A junction box of about 3 kg rides on top of a robot tool's frame. Two of these parts, 102 mm apart, carry it across the frame's two tubes.

Measured along the part from the frame's centreline:
- M6 threaded bosses in the tubes at -137.5 and +137.5, flush with the tubes' tops;
- box floor above, with M6 screws at -35 and +65; their exact place should be adjustable;
- a 12 mm air hose crossing underneath at -102, which has to be tied up by a strap 4.8 wide;
- frame edges at ±162.5, not to be overhung.

The robot accelerates at 5 m/s². 24 a year.

Three kilograms at 14.8 m/s² is 44 N over two parts, so strength hardly matters; adjustment does. A C-rail takes sliding nuts, which put the box's screws wherever its holes fall. A stock aluminium section 35 wide, 18 high and 2 thick, with a 17 mm slot, needs only sawing and drilling.

It is 300 long, which reaches 12.5 mm past the bosses' centres at each end and stays inside the frame. Two 6.6 mm holes in the floor, at ±137.5, take M6 button-head screws, whose 10.5 mm heads pass through the slot and lie inside the rail, out of the box's way.

Two 6 mm holes, 7 mm either side of the hose's line at -102, let a cable tie pass through the floor and hold the hose against the underside.

CAD program (build123d, mm):

```python
"""Box rail."""

from build123d import *

CLEAR = {3: 3.4, 4: 4.5, 5: 5.5, 6: 6.6, 8: 9, 10: 11}  # clearance holes, ISO 273 medium
FRAME_W = 325
LONG_W = 50
LONG_Y = (FRAME_W - LONG_W) / 2
C_W, C_H, C_T, C_SLOT, C_L = 35, 18, 2, 17, 300
C_SCREW = 6
TIE_HOLE = 6
HOSE_Y = -102
HOSE_TIE_SPAN = 14
SIDES = (-1, 1)
C_RAIL_YS = [-LONG_Y, LONG_Y]
HOSE_TIE_HOLES = [(0, HOSE_Y + side * HOSE_TIE_SPAN / 2) for side in SIDES]


def c_section():
    with BuildSketch(Plane.XZ) as section:
        with Locations((0, C_H / 2)):
            RectangleRounded(C_W, C_H, C_T)
            Rectangle(C_W - 2 * C_T, C_H - 2 * C_T, mode=Mode.SUBTRACT)
        with Locations((0, C_H)):
            Rectangle(C_SLOT, 2 * C_T, mode=Mode.SUBTRACT)
    return section.sketch


with BuildPart() as rail:
    extrude(c_section(), amount=C_L / 2, both=True)
    with Locations(*[(0, y) for y in C_RAIL_YS]):
        Hole(CLEAR[C_SCREW] / 2)
    with Locations(*HOSE_TIE_HOLES):
        Hole(TIE_HOLE / 2)

result = rail.part
```
